- Blends a drone's right wing into its fuselage and is the hard seat that the removable wing is latched against.
- Datum at the wing root's leading edge: x out from the centreline, y aft, z up from the chord plane.
- Wing: seats at x 117.8; chord 310, about 30 above the chord plane and 11 below.
- Fuselage: half width 82 at y 0, 77 at 120, 67 at 240. The chord plane lies 29 above its parting plane at the leading edge, 3.2° nose-up to it.
- Joiners through it: 15.9 at y 115, z 15; 9.9 at y 200, z 7.
- Connector: 36 x 13 at y 160, z 9.
- Two latches, y 60 and 240, pull 60 N each. Their pockets start at x 96, 24 wide at the floor, 10.5 deep. Each catch has two 2.2 mm tapping screws at x 102, ±4.5 along y.
- Cooling air must enter here; water must drain.
- 300 a year.

The wing's section must swell into a curved flank and also hold pockets, bores and screw bosses. A mould for that would need several slides, for 300 pieces a year. Sintered nylon needs no tool.

It is a shell with a wall of about 0.9 mm and a 1.2 mm seating face. It is open towards the fuselage, so the powder comes out. The inner edge is cut to the flank with 0.15 mm for glue.

Material is added where load arrives. The joiner bores, 16.2 and 10.2 mm, have 1.2 mm walls. The latch pockets are lined, and under each catch stand two 6 mm bosses with 1.7 mm pilots for the tapping screws.

A sunken scoop on top widens to 16 mm and ends in a 12 x 2.3 mm mouth, which takes in air without standing up in the flow. The underside falls towards the fuselage, so the 2.5 mm drain hole is at the low edge, at x 80, y 110, and leaves only a film of about 0.2 mm. Farther out, at x 92, y 70, it would leave about 2 mm of water along the glue line.

The part in CadQuery (millimetres):

```python
"""Right root fairing, drawn as the left one and mirrored at the end: out from the centreline is -x in the result."""

import math
import cadquery as cq

SIDES = (1, -1)  # left, right
BOND = 0.15  # glue line
PRINT_WALL = 0.8
TAPPING_PILOT = 1.7  # for 2.2 mm tapping screws
POD_HEIGHT, POD_PITCH = 247.5, 1.2
POD_DRAFT = 0.026
NOSE_Y, TAIL_END_Y = -362, 834
POD_ROWS = [  # y, half width, top, bottom, fullness
    (-365, 7, 7, 7, 2), (NOSE_Y, 11, 11, 11, 2), (-345, 28, 23, 25, 2.1), (-315, 47, 38, 43, 2.25), (-270, 64, 55, 60, 2.4),
    (-200, 77, 72, 79, 2.4), (-100, 83, 84, 94, 2.4), (0, 82, 85, 98, 2.4), (120, 77, 78, 95, 2.4), (240, 67, 67, 84, 2.4),
    (380, 54, 52, 65, 2.3), (520, 43, 39, 49, 2.2), (650, 32, 29, 35, 2.1), (TAIL_END_Y, 20, 20, 20, 2), (838, 19.8, 19.8, 19.8, 2)]
WING_ORIGIN, INCIDENCE = (0, 3, 277), 2
ROOT_X = 118
ROOT_CHORD = 310
SWEEP = 0.081
EDGE_T = 0.7
WING_FOIL = {1: (0.22, 0.27, 0.25), -1: (0.12, 0.05, 0.06)}  # class-shape weights, upper and lower
FAIRING_ROWS = [(117.8, 0, 0, 1, 1), (105, 0, 0, 1, 1), (94, 2, 1, 1.01, 1.04), (84, 8, 4, 1.04, 1.15), (74, 20, 12, 1.09, 1.3), (62, 32, 30, 1.16, 1.4), (48, 40, 62, 1.24, 1.4)]  # x, longer ahead, longer behind, fuller above, fuller below
JOINERS = [(115, 15, 16, 560), (200, 7, 10, 440)]  # y, z, diameter, length
PLUG_AT = (160, 9)
PLUG = (36, 13)
LATCH_YS, LATCH_X, POCKET_DEPTH, POCKET_FLOOR, POCKET_RIM = (60, 240), 122, 10.5, (96, 155, 24), (91, 163, 37)  # pocket: from x, to x, width
CATCH_SCREWS = [(20, s * 4.5) for s in SIDES]
VENT_X, VENT_Y, VENT_LENGTH, VENT_W, VENT_DEPTH = 84, 100, 38, 16, 5


def place(x, y, z, pitch=0.0):
    """A frame at a point, turned about x."""
    return cq.Location(cq.Vector(x, y, z), cq.Vector(1, 0, 0), float(pitch))


POD = place(0, 0, POD_HEIGHT, POD_PITCH)
WING = place(*WING_ORIGIN, -INCIDENCE)
POD_IN_WING = WING.inverse * POD


def block(x0, x1, y0, y1, z0, z1):
    return cq.Solid.makeBox(x1 - x0, y1 - y0, z1 - z0, cq.Vector(x0, y0, z0))


def rod(d, start, direction, length):
    return cq.Solid.makeCylinder(d / 2, length, cq.Vector(*start), cq.Vector(*direction))


def curve(points):
    return cq.Edge.makeSpline([cq.Vector(*p) for p in points], parameters=[float(k) for k in range(len(points))])


def closed(*runs):
    """A wire through runs of points: a spline along each run, straight lines between them."""
    edges = []
    for run, after in zip(runs, (*runs[1:], runs[0])):
        edges.append(curve(run))
        a, b = cq.Vector(*run[-1]), cq.Vector(*after[0])
        if (a - b).Length > 1e-6:
            edges.append(cq.Edge.makeLine(a, b))
    return cq.Wire.assembleEdges(edges)


def between(rows, x):
    """The row at x, on smooth curves through the given rows."""
    k = min(max(sum(r[0] <= x for r in rows) - 1, 0), len(rows) - 2)
    h = rows[k + 1][0] - rows[k][0]
    t = (x - rows[k][0]) / h

    def slope(i, c):
        a, b = rows[max(i - 1, 0)], rows[min(i + 1, len(rows) - 1)]
        if i in (0, len(rows) - 1):
            return (b[c] - a[c]) / (b[0] - a[0])
        before, after = rows[i][0] - a[0], b[0] - rows[i][0]
        return ((rows[i][c] - a[c]) / before * after + (b[c] - rows[i][c]) / after * before) / (before + after)

    return [(1 + 2 * t) * (1 - t) ** 2 * rows[k][c] + t * (1 - t) ** 2 * h * slope(k, c) + t * t * (3 - 2 * t) * rows[k + 1][c] + t * t * (t - 1) * h * slope(k + 1, c) for c in range(1, len(rows[0]))]


def inside(rows, x, wall):
    """Half width, top, bottom and fullness of a body at x, a wall's thickness under its skin."""
    row, ahead = between(rows, x), between(rows, x + 0.1)
    return [v - wall * math.hypot(1, (a - v) * 10) for v, a in zip(row[:3], ahead)] + [row[3]]


def arch(half, high, n, draft=0.0, steps=16):
    """Half a superellipse, from +half over high to -half."""
    points = []
    for k in range(steps + 1):
        c, s = math.cos(k * math.pi / steps), abs(math.sin(k * math.pi / steps))
        r = (abs(c) ** n + s ** n) ** (-1 / n)
        points.append(((half - draft * abs(high) * s * r) * c * r, high * s * r))
    return points


def pod_top(wall, y0, y1):
    """The fuselage above its parting plane, and a little past it."""
    wires = []
    for y in [y0 + (y1 - y0) * k / 10 for k in range(11)]:
        half, top, _, n = inside(POD_ROWS, y, wall)
        points = arch(half, top, n, POD_DRAFT)
        past = -points[8][1] * math.pi / 16
        wide = points[0][0] + POD_DRAFT * abs(past)
        wires.append(closed([(x, y, z) for x, z in [(wide, past), *points, (-wide, past)]]))
    return cq.Solid.makeLoft(wires)


def foil_z(y, chord, weights, depth=None, wall=0.0):
    """Height of an aerofoil's side over its chord line, y behind the nose, a wall's thickness under the skin."""
    def skin(v):
        t = min(max(v / chord, 0), 1)
        return (depth or chord) * math.sqrt(t) * (1 - t) * (weights[0] * (1 - t) ** 2 + 2 * weights[1] * t * (1 - t) + weights[2] * t * t) + EDGE_T * t

    return min(skin(y - wall * math.cos(k * math.pi / 60)) - wall * math.sin(k * math.pi / 60) for k in range(61)) if wall else skin(y)


def foil_side(x, nose, tail, side, foil, wall, end, depth):
    """Points along one side of an aerofoil, from its nose to y = end; a core that ends short has a blunt nose too."""
    start, core = wall, bool(wall)
    while core and foil_z(start, tail - nose, foil[side], depth, wall) < 0.4:
        start += 0.05
    ys = [start + (end - nose - start) * ((k + core) ** 2 - core) / ((14 + core) ** 2 - core) for k in range(15)]
    return [(x, nose + y, side * foil_z(y, tail - nose, foil[side], depth, wall) * (core or k > 0)) for k, y in enumerate(ys)]


def foil_wire(x, nose, tail, foil, wall, end, depths):
    return closed(foil_side(x, nose, tail, 1, foil, wall, end, depths[0]), foil_side(x, nose, tail, -1, foil, wall, end, depths[1])[::-1])


def wing_nose(x):
    return (x - ROOT_X) * SWEEP


def wing_z(x, y):
    """Height of the wing's upper skin."""
    return foil_z(y - wing_nose(x), ROOT_CHORD - wing_nose(x), WING_FOIL[1])


def wing_seat(x, y, reach):
    """A frame that lies on the wing's skin, tilted with it along the chord."""
    a, b = wing_z(x, y - reach), wing_z(x, y + reach)
    return place(x, y, (a + b) / 2, math.degrees(math.atan2(b - a, 2 * reach)))


def window(x0, x1, width, z, radius):
    return cq.Sketch().rect(x1 - x0, width).vertices().fillet(radius).moved(place((x0 + x1) / 2, 0, z))


def latch_seat(y):
    return wing_seat(ROOT_X, y, 12) * place(-ROOT_X, 0, -POCKET_DEPTH)


def latch_pocket(y, grow=0.0):
    rise = (POCKET_DEPTH + 4) / POCKET_DEPTH
    top = [f + (r - f) * rise for f, r in zip(POCKET_FLOOR, POCKET_RIM)]
    windows = [window(a - grow, b + grow, w + 2 * grow, z, 4 + grow) for (a, b, w), z in ((POCKET_FLOOR, -1.5 * grow), (top, POCKET_DEPTH + 4))]
    return cq.Workplane("XY").placeSketch(*windows).loft(ruled=True).val().moved(latch_seat(y))


def plug_window(x0, x1, grow=0.1):
    return block(x0, x1, PLUG_AT[0] - PLUG[0] / 2 - grow, PLUG_AT[0] + PLUG[0] / 2 + grow, PLUG_AT[1] - PLUG[1] / 2 - grow, PLUG_AT[1] + PLUG[1] / 2 + grow)


def tools(*shapes):
    return cq.Workplane("XY").newObject(shapes)


def make_left_root_fairing():
    def body(rows, wall):
        return cq.Workplane(obj=cq.Solid.makeLoft([foil_wire(x, -ahead + wall * min(ahead / 8, 1), ROOT_CHORD + behind, WING_FOIL, wall, ROOT_CHORD + behind - 14 * bool(wall), (ROOT_CHORD * above, ROOT_CHORD * below)) for x, ahead, behind, above, below in rows]))

    def vent(grow):
        top = wing_z(ROOT_X, VENT_Y) * FAIRING_ROWS[3][3]
        ends = [(VENT_Y - grow, 1.5, 0), (VENT_Y + VENT_LENGTH + grow, VENT_W / 2, VENT_DEPTH)]
        return cq.Solid.makeLoft([cq.Wire.makePolygon([cq.Vector(VENT_X + s * (half + grow + flare), y, z) for s, flare, z in ((-1, 0, top - deep - grow), (1, 0, top - deep - grow), (1, 2, top + 5), (-1, 2, top + 5))], close=True) for y, half, deep in ends], True)

    face = FAIRING_ROWS[0][0]
    catches = [latch_seat(y) * place(LATCH_X - x, v, 0) for y in LATCH_YS for x, v in CATCH_SCREWS]
    solid = [latch_pocket(y, 1.1) for y in LATCH_YS] + [rod(6, (0, 0, -0.5), (0, 0, -1), 6).moved(c) for c in catches] + [vent(1)]
    solid += [rod(d + 2.6, (40, y, z), (1, 0, 0), 80) for y, z, d, _ in JOINERS] + [plug_window(face - 7, face, 1.3)]
    core = body([(face - 1.2, *FAIRING_ROWS[0][1:]), *FAIRING_ROWS[1:-1], (FAIRING_ROWS[-1][0] - 1, *FAIRING_ROWS[-1][1:])], PRINT_WALL + 0.1).cut(tools(*solid))
    return (
        body(FAIRING_ROWS, 0)
        .cut(core)
        .cut(tools(pod_top(-BOND, -60, 400).moved(POD_IN_WING)))
        .cut(tools(*[latch_pocket(y) for y in LATCH_YS], *[rod(TAPPING_PILOT, (0, 0, 1), (0, 0, -1), 8).moved(c) for c in catches]))
        .cut(tools(vent(0), block(VENT_X - 6, VENT_X + 6, VENT_Y + VENT_LENGTH - 1, VENT_Y + VENT_LENGTH + 3, 25.9, 28.2)))  # cooling air scoop and its mouth
        .cut(tools(*[rod(d + 0.2, (40, y, z), (1, 0, 0), 80) for y, z, d, _ in JOINERS]))
        .cut(tools(plug_window(face - 9, face + 1), rod(2.5, (80, 110, -5), (0, 0, -1), 15)))  # connector; drain at the low edge, beside the flank
    )


result = make_left_root_fairing().mirror("YZ")
```
